- Upper half of a folding quadcopter arm: carries a motor, and turns by hand through 113°.
- Datum: hinge axis, u toward the motor, v to the left seen from above, z up from the arm's top face.
- Motor axis at u = 82. Its base is 16.6 mm across, with its underside at z = −2.5 and three M1.6 threads on a 5 mm radius, the first at 0°. The leads leave by a notch in the base, 3.8 mm wide, that runs from 4.4 mm off the motor's axis out toward the hinge. An 18 mm bell turns above, with its rim at z = 0.1.
- A cap above the hinge, z 0.2 to 1.6, has a 7.4 mm bore. Its sprung nose reaches in to 4.9 mm from the axis, at −133° and 114°, the ends of the swing.
- The body's stops meet the arm's flanks 5.4 mm either side of a line that leaves the hinge at −9.5°.
- A lower cover joins at z = −5.2 and makes the arm 7.6 mm deep at the root. Three 1.4 × 4 mm thread-forming screws come up through it and 3 mm into the arm, at (u, v) = (15, −2.4), (44, −2.3) and (62, −1.2).
- Three 1 mm leads run from the motor and out upward along the hinge axis.
- Loads: 0.9 N thrust; 15 N upward at u = 88 in a hard landing.
- 400,000 a year.

The leads need a covered way and the landing load needs depth, so the arm is a channel that opens downward and becomes a box with its cover. Moulded ABS with 1 mm walls does for both. At the root the box is 10.8 × 7.6 mm, about 70 mm³ in section modulus. Fifteen newtons 82 mm farther out give 18 MPa, provided that the three cover screws make the halves work together.

The beam leaves the hinge at the stops' 9.5° and bends back to the motor between u = 11 and 33.

The hinge is moulded on: a 7.2 mm journal with a 4.8 mm bore, which passes the three leads. Two notches in the 11.1 mm hub, 113° apart, take the sprung nose. Their flanks lean 15° so that it can ride out.

The motor drops into a 16.8 mm recess on a 1.2 mm floor, and its screws come from below through 1.8 mm holes. A notch in that floor lets the leads down into the channel.

The part in build123d (millimetres):

```python
"""Arm A. The functions draw its mirror image, arm B, so their y is the brief's -v; the last lines mirror it on to the brief's datum."""

import functools
import math
from build123d import *

WALL, THIN, DRAFT = 1.2, 1.0, 1.0
PLAY = 0.2  # how much wider the recess is than the motor's base
PILOT_D = 1.1
PILOT_DEPTH = 3.7
BOSS_D = 3.2
ARM_L, FOLD = 82.0, 113.0
BELL_TOP = 6.7  # above the top of the arm
ARM_W, ARM_SEAM, ARM_DEPTH, ARM_EDGE_R, ARM_DRAFT = 10.8, 5.2, 7.6, 1.2, 2.0
ROOT_ANGLE, ROOT_L, BEND_L = 9.5, 11.0, 22.0
ARM_ROOT = [(0, 0, 0, 0), (5, 0, 5, 0), (10, 0, 11, 0), (15, 0, 17, 0), (19.5, 0, 23.5, 0), (23.5, 0, 30.5, 0)]
ARM_BEAM = [ARM_ROOT[-1], (27, 0.9, 33.5, 0.55), (33, 1.4, 38, 0.6), (42, 1.2, 44.5, 0.35), (52, 1.0, 53, 0.3), (63, 0.7, 63, 0.35), (74.5, 0.4, 74.5, 0.4)]
COVER_SAG = [(0, 0), (23.5, 0), (30.5, 0.8), (42, 2.3), (63, 3.6), (75, 4.1)]  # u, and how much deeper than at the root the cover hangs
ARM_SCREWS = (15.0, 44.0, 62.0)
POD_R = 10.0
POD_TIP = 12.2
POD_TIP_W = 9.0
POD_TOP = -0.2
HUB_D = 11.2
HUB_ROOM_D = 7.8
THRUST = 0.1
JOURNAL_D = 7.2
JOURNAL_BORE = 4.8
CAP_Z = 0.2
CAP_T = 1.4
NOTCH = 0.7
NOTCH_FLANK = 15.0
NOTCH_LAND = 0.4
CAP_TURN = ROOT_ANGLE - FOLD / 2 + 180
BASE_D = 16.6
BASE_Z = -9.2
MOUNT_R = 5.0
SEAT_Z, LEAD_NOTCH = BELL_TOP + BASE_Z, (4.4, 3.8)


def polar(r, angle):
    return r * math.cos(math.radians(angle)), r * math.sin(math.radians(angle))


def tan(angle):
    return math.tan(math.radians(angle))


def both_sides(half):
    """A whole outline from its right half."""
    return [*half, *((x, -y, *rest) for x, y, *rest in reversed(half))]


def outline(corners, inset=0.0):
    """A face on Plane.XY through corners (x, y, radius), its sides moved inward by inset."""
    if sum(a[0] * b[1] - a[1] * b[0] for a, b in zip(corners, [*corners[1:], corners[0]])) < 0:
        corners = corners[::-1]
    points, marks = [Vector(c[0], c[1]) for c in corners], []
    for k, p in enumerate(points):
        a, b = (p - points[k - 1]).normalized(), (points[(k + 1) % len(points)] - p).normalized()
        turn = math.atan2(a.cross(b).Z, a.dot(b))
        inward = Vector(-(a + b).Y, (a + b).X).normalized()
        p += inward * (inset / math.cos(turn / 2))
        r = corners[k][2] if len(corners[k]) > 2 else 0
        r = r and max(r - inset * math.copysign(1, turn), 0.6)
        run, bulge = r * abs(math.tan(turn / 2)), math.copysign(r / math.cos(turn / 2) - r, turn)
        marks.append((p - a * run, p + inward * bulge, p + b * run) if r else (p, None, p))
    edges = []
    for before, (start, middle, end) in zip(marks[-1:] + marks, marks):
        edges.append(Edge.make_line(before[2], start))
        if middle is not None:
            edges.append(Edge.make_three_point_arc(start, middle, end))
    return Face(Wire(edges))


def oblong(x0, x1, y0, y1, r=0):
    return [(x0, y0, r), (x1, y0, r), (x1, y1, r), (x0, y1, r)]


def drafted(corners, z0, z1, inset=0.0, draft=DRAFT):
    """An outline at z0, drawn up or down to z1 and narrowing by the draft."""
    face = outline(corners, inset)
    solid = Solid.extrude_taper(face, (0, 0, abs(z1 - z0)), draft) if draft else Solid.extrude(face, (0, 0, abs(z1 - z0)))
    return (solid if z1 > z0 else solid.mirror(Plane.XY)).translate((0, 0, z0))


def block(x0, x1, y0, y1, z0, z1):
    return Solid.make_box(abs(x1 - x0), abs(y1 - y0), abs(z1 - z0), Plane((min(x0, x1), min(y0, y1), min(z0, z1))))


def post(at, z0, z1, d, draft=DRAFT):
    """A round boss or core pin that narrows from z0 toward z1, where it is d across."""
    plane, h = Plane((at[0], at[1], z0), x_dir=(1, 0, 0), z_dir=(0, 0, z1 - z0)), abs(z1 - z0)
    return Solid.make_cone(d / 2 + h * tan(draft), d / 2, h, plane) if draft else Solid.make_cylinder(d / 2, h, plane)


def pilot(at, z, way, depth=PILOT_DEPTH):
    """The hole that a screw cuts its thread in, from z along way."""
    return post(at, z - way * 0.1, z + way * depth, PILOT_D, 0)


def strip(x0, x1, half, r=0):
    return oblong(x0, x1, -half, half, r)


def arm_line(u):
    """How far the arm's middle stands off the straight line from hinge to motor."""
    knee = ROOT_L + BEND_L / 2
    rise, fall = tan(ROOT_ANGLE), tan(ROOT_ANGLE) * knee / (ARM_L - knee)
    bent = min(max(u - ROOT_L, 0), BEND_L)
    return rise * u - (rise + fall) * (bent ** 2 / 2 / BEND_L + max(u - ROOT_L - BEND_L, 0))


def cover_depth(u):
    (u0, d0), (u1, d1) = next(span for span in zip(COVER_SAG, COVER_SAG[1:]) if u <= span[1][0])
    return ARM_DEPTH + d0 + (d1 - d0) * (u - u0) / (u1 - u0)


def arm_beam(rows, inset=0.0, under=False):
    """A stretch of the arm's upper channel, or of the cover under it, from the seam to its rounded back."""
    sections = []
    for u_out, drop_out, u_in, drop_in in rows:
        a, b = Vector(u_out, arm_line(u_out) + ARM_W / 2), Vector(u_in, arm_line(u_in) - ARM_W / 2)
        way, rise, deep = (b - a) / ARM_W, Vector(0, 0, -1 if under else 1), cover_depth(u_out)
        r = (0.7 * ARM_EDGE_R + 0.45 * (deep - ARM_DEPTH) if under else ARM_EDGE_R) - 0.4 * inset
        sides = []
        for p, inward, drop in ((a, way, drop_out), (b, -way, drop_in)):
            high = (deep - ARM_SEAM if under else ARM_SEAM - drop) - inset
            foot, lean = p + inward * inset - Vector(0, 0, ARM_SEAM), rise + inward * tan(ARM_DRAFT)
            sides.append((foot - lean * bool(inset), foot + lean * (high - r), foot + lean * high))
        (a0, a1, a2), (b0, b1, b2) = sides
        a3, b3 = a2 + (b2 - a2) * (r / ARM_W), b2 + (a2 - b2) * (r / ARM_W)
        sections.append(Wire([Edge.make_line(a0, a1), Edge.make_bezier(a1, a2, a3), Edge.make_line(a3, b3), Edge.make_bezier(b3, b2, b1), Edge.make_line(b1, b0), Edge.make_line(b0, a0)]))
    return Solid.make_loft(sections)


def pod_outline():
    """The motor pod: round about the motor, with a blunt tip."""
    corner = POD_R * tan(22.5) * 1.01
    return both_sides([(ARM_L - POD_R, corner, POD_R - 0.2), (ARM_L - corner, POD_R, POD_R - 0.2), (ARM_L + corner, POD_R, POD_R - 0.2), (ARM_L + POD_TIP, POD_TIP_W / 2, 3.5)])


def channel(inset, under):
    """An arm's beam from hub to pod, or with inset the channel in it."""
    end = ARM_BEAM[-1] if not inset else (72.3, ARM_BEAM[-1][1]) * 2
    return arm_beam(ARM_ROOT, inset, under).fuse(arm_beam([*ARM_BEAM[:-1], end], inset, under))


def arm_screws():
    return [(u, arm_line(u)) for u in ARM_SCREWS]


def motor_screws():
    return [(ARM_L + x, y) for x, y in (polar(MOUNT_R, angle) for angle in (0, 120, 240))]


def detent_notch(angle):
    root, wide = HUB_D / 2 - NOTCH, 1.2 * tan(NOTCH_FLANK)
    return Rot(0, 0, angle) * drafted([(root, -NOTCH_LAND), (root + 1.2, -NOTCH_LAND - wide), (root + 1.2, NOTCH_LAND + wide), (root, NOTCH_LAND)], 1, -ARM_SEAM - 0.1, -0.04, 0.6)


def lead_notch():
    return drafted(strip(ARM_L - 11, ARM_L - LEAD_NOTCH[0], LEAD_NOTCH[1] / 2, 0.8), -ARM_SEAM - 0.5, -1.6)


@functools.cache
def make_arm_b():
    boss_z = -ARM_SEAM + 0.1
    with BuildPart() as arm:
        add(channel(0, False))
        add(post((0, 0), -ARM_SEAM, THRUST, HUB_D - 0.1, 0.6))
        add(post((0, 0), 0, CAP_Z + CAP_T, JOURNAL_D, 0))
        chamfer(arm.edges().group_by(Axis.Z)[-1], 0.3)
        pod = drafted(pod_outline(), -ARM_SEAM, POD_TOP, 0, ARM_DRAFT)
        add(pod.chamfer(0.5, None, pod.faces().sort_by(Axis.Z)[-1].edges()))
        # inside: the leads' channel and bore, the motor's seat, screw bosses and the two detent notches
        add(channel(THIN, False) & block(2, 100, -20, 20, -20, 20), mode=Mode.SUBTRACT)
        add([post((0, 0), -ARM_SEAM - 0.5, -1.1, HUB_ROOM_D), drafted(pod_outline(), -ARM_SEAM - 0.5, SEAT_Z - WALL, THIN + 0.1)], mode=Mode.SUBTRACT)
        add([post((0, 0), -2, 3, JOURNAL_BORE, 0), post((ARM_L, 0), 1, SEAT_Z, BASE_D + PLAY), lead_notch()], mode=Mode.SUBTRACT)
        add([post(at, SEAT_Z + 0.1, SEAT_Z - 2, 1.8, 0) for at in motor_screws()], mode=Mode.SUBTRACT)
        add([post(at, -1.1 if at[0] > ARM_ROOT[-1][0] else -0.5, boss_z, BOSS_D) for at in arm_screws()])
        add([pilot(at, boss_z, 1) for at in arm_screws()], mode=Mode.SUBTRACT)
        add([detent_notch(CAP_TURN), detent_notch(CAP_TURN + FOLD)], mode=Mode.SUBTRACT)
    return arm.part


with BuildPart() as arm:
    add(mirror(make_arm_b(), Plane.XZ, mode=Mode.PRIVATE))

result = arm.part
```
